An operator reaches into a hatch and pulls out or lifts a tracked inspection robot by this part, with one hand. Laden, the robot weighs 63 N. The part mounts on the robot's upright rear wall, 2.5 mm aluminium, at two 4.5 mm holes that lie 96 mm apart on a level line; the inside of the wall can be reached. A push button with a 22 mm head has its centre 20 mm below that line and 7 mm inboard of the right-hand hole, and must stay easy to press. To each side, the tracks end 26 mm behind the wall. Mud and wet are normal. 200 a year.

Fingers need an opening, and the wall offers two points, so a plain U of rod does the job. I bend it from 8 mm stainless 304, which needs no paint where hands and mud would wear it off.

The bar's centre stands 26 mm off the wall. That leaves 22 mm behind it and 88 mm between the legs, enough for bare fingers though not for a thick glove. Its back is 30 mm out, 4 mm past the tracks, which I accept for the finger room. The bar's lower edge passes 5 mm above the button's head.

Both ends are tapped M4, 9 mm deep, and take screws from inside the wall, so no screw head stands outside. Lifting by the bar puts 63 N × 26 mm = 1.6 N m on the two feet. At each tapped end that is 820 N mm / 47 mm³ = 17 MPa. Prying over the foot's 4 mm radius puts about 205 N on each M4 screw, which leaves room for a jerk.

The model, in build123d:

```python
"""Handle. Carrying bar across the stern; its tapped ends stand on z = 0."""

from build123d import *

HANDLE_D = 8
HANDLE_SPAN = 96
HANDLE_OUT = 26
HANDLE_R = 12
HANDLE_TAP = 9
UP = (Align.CENTER, Align.CENTER, Align.MIN)

half = HANDLE_SPAN / 2
with BuildPart() as handle:
    with BuildLine(Plane.XZ):
        FilletPolyline((-half, 0), (-half, HANDLE_OUT), (half, HANDLE_OUT), (half, 0), radius=HANDLE_R)
    with BuildSketch():
        with Locations((-half, 0)):
            Circle(HANDLE_D / 2)
    sweep()
    with Locations((-half, 0), (half, 0)):
        Cylinder(2, HANDLE_TAP, align=UP, mode=Mode.SUBTRACT)  # M4

result = handle.part
```
